- Job: the pivot of a pair of hand pincers, joining two crossed steel levers for good.
- Datum: the plane where the levers touch. Each is 6.3 mm thick at the pivot.
- Front lever: reamed hole of 9.5 mm. It must swing freely through 41°, with at most 0.2 mm of looseness across or along the axis.
- Rear lever: reamed hole of 7 mm. It must sit tight on the pivot.
- Both holes have 0.4 mm chamfers at both ends, and each outer face has a flat seat 12.7 mm across.
- Cutting wire pushes the levers apart across the axis with 3,060 N.
- Nothing may stand more than 10.5 mm from the datum on either side, where the tool's jaws end.
- No adjustment in use; the joint is oiled and kept indoors.
- Quantity: 100,000 a year.

One lever must be tight and the other free, so the pivot is stepped. The front lever turns on a journal of 9.43 × 6.42 mm, with 0.07 mm of play across and 0.12 mm along. The journal's shoulder stands on the rear lever, whose hole the tail fills.

C10C wire is soft enough to cold head, and to form again at assembly. The tail starts at 6.9 mm. At about 400 MPa it yields at 15 kN and the journal at 28 kN, so an orbital riveter, working between these, can set the tail without swelling the journal.

Shear is low: 3,060 N on the 7 mm section is 80 MPa.

Both heads are low cones, 3 mm high with 7 mm flats, and reach 9.4 mm from the datum at most. The first is 13 mm across and the formed one 11 mm. Small radii at the steps fit inside the holes' chamfers. The surface is blackened against rust.

The part in CadQuery (millimetres):

```python
"""Rivet. As set: the tail fills the rear half's hole, and its head draws that half against the shoulder"""

import cadquery as cq

FRONT_HOLE_D, REAR_HOLE_D, MOUTH = 9.5, 7, 0.4  # reamed H7 and chamfered
JOINT_T = 6.3
PLAY, END_PLAY = 0.07, 0.12  # of the front half on the rivet's journal, whose shoulder stands on the rear half
JOURNAL_D, JOURNAL_LENGTH, TAIL_D = FRONT_HOLE_D - PLAY, JOINT_T + END_PLAY, REAR_HOLE_D - 0.1
HEAD_D, HEAD_FLAT, HEAD_H, HEAD_RIM, HEAD_R, NECK_R, CORNER_R = 13, 7, 3, 0.5, 0.6, 0.4, 0.2
SET_HEAD_D = 11


def turned(points, radii):
    """A profile of (radius, z) points, each corner rounded by its radius, revolved about Z."""
    profile = cq.Sketch().polygon([*points, points[0]])
    for (x, z), radius in zip(points, radii):
        if radius:
            profile = profile.reset().vertices(cq.selectors.NearestToPointSelector((x, z, 0))).fillet(radius)
    return cq.Workplane("XZ").placeSketch(profile.reset()).revolve(360, (0, 0), (0, 1))


def headed(tail):
    """The rivet before it is set, with its shoulder on z = 0 and a tail of that length."""
    top = JOURNAL_LENGTH + HEAD_H
    return turned(
        [(0, -tail), (TAIL_D / 2, -tail), (TAIL_D / 2, 0), (JOURNAL_D / 2, 0), (JOURNAL_D / 2, JOURNAL_LENGTH),
         (HEAD_D / 2, JOURNAL_LENGTH), (HEAD_D / 2, JOURNAL_LENGTH + HEAD_RIM), (HEAD_FLAT / 2, top), (0, top)],
        [0, 0, NECK_R, CORNER_R, NECK_R, 0, NECK_R, HEAD_R, 0],
    )


top = -JOINT_T - HEAD_H
set_head = turned(
    [(0, -MOUTH), (REAR_HOLE_D / 2, -MOUTH), (REAR_HOLE_D / 2, -JOINT_T), (SET_HEAD_D / 2, -JOINT_T),
     (SET_HEAD_D / 2, -JOINT_T - HEAD_RIM), (HEAD_FLAT / 2, top), (0, top)],
    [0, 0, NECK_R, 0, NECK_R, HEAD_R, 0],
)

result = headed(JOINT_T).union(set_head)
```
